The waste water tank of a cleaning robot works under 0.1 bar of suction, and its lid needs a seal. The lid is lifted off and rinsed daily, and the seal should stay on it.

Coordinates are x left and y back from the drive axle. The rim lies flat at z 506. The tank's outer edge runs through (±226, −9), (±226, 122) and (±140, 138), with corner radii of 14, 14 and 60 mm. A flange reaches 5 mm outside that edge, and the wall 2.5 mm inside it. The lid covers the flange. Its locating lip hangs 8 mm down, with its outer face 2.8 mm inside the tank's edge.

Suction presses the lid down with about 650 N; otherwise only its own weight does. The lid's height will follow your thickness. Tank and lid are polypropylene. Dirty water and detergent, 2,000 a year.

Both faces are flat, so a ring cut from foam sheet on a steel-rule die will do. No mould is needed.

The outside follows the flange's edge. The opening is cut 3.5 mm inside the tank's edge, but the lip stands only 2.8 mm inside it. The ring must therefore stretch by 0.7 mm all round to go over the lip. That adds only 4.4 mm to an opening about 1,127 mm round, or 0.4%, which is less than cut foam varies, and it can't hold up the long straight sides. Held by its stretch alone, the ring would sag off the lid when that is lifted. I therefore choose sheet with a water-resistant adhesive back for polypropylene, over the full width of the face toward the lid. The lid is degreased, and the ring is eased over the lip and pressed on. The lip only centres the ring, which is rinsed together with the lid.

It bears on 7.5 mm of rim over a length of about 1,150 mm. Under 650 N that makes 650 / 8,600 mm² = 75 kPa. I choose 4 mm of closed-cell EPDM sponge, as open cells would let air through and soak up dirty water. A grade that takes 35 to 63 kPa at 25% squeeze is one which I expect to give by about a third at that pressure and so take up a moulded rim that isn't quite flat; the softest grades would be squashed by half or more. The squeeze, and the first seal before suction builds up, are to be tested with the chosen grade.

CAD program (CadQuery, mm):

```python
"""Lid gasket."""

import cadquery as cq

WASTE_FLANGE = 5
WASTE_HALF = 226
WASTE_Y = (-9, 138)
WASTE_TOP = 506
WASTE_WALL = 2.5
WASTE_CORNER = (140, 122)  # the rear corners are cut, so that the tank lifts out past the open lid


def both(half):
    """Corners of a symmetric outline from those with x > 0."""
    return [*half, *[(-x, y) for x, y in reversed(half)]]


def waste_slab(inset, depth):
    (front, back), (x, y) = WASTE_Y, WASTE_CORNER
    corners = both([
        (WASTE_HALF - inset, front + inset),
        (WASTE_HALF - inset, y - 0.83 * inset),
        (x - 0.1 * inset, back - inset),
    ])
    return (
        cq.Workplane("XY", origin=(0, 0, WASTE_TOP))
        .polyline(corners)
        .close()
        .extrude(depth)
        .edges("|Z and (not >Y)")
        .fillet(14 - inset)
        .edges("|Z and >Y")
        .fillet(60 - inset)
    )


GASKET_T, GASKET_BORE = 4, WASTE_WALL + 1  # centred by the lid's lip, and held to the lid by the adhesive back of its upper face; the suction draws the lid down and squeezes it by about a third

gasket = waste_slab(-WASTE_FLANGE, GASKET_T).cut(waste_slab(GASKET_BORE, GASKET_T))

result = gasket
```
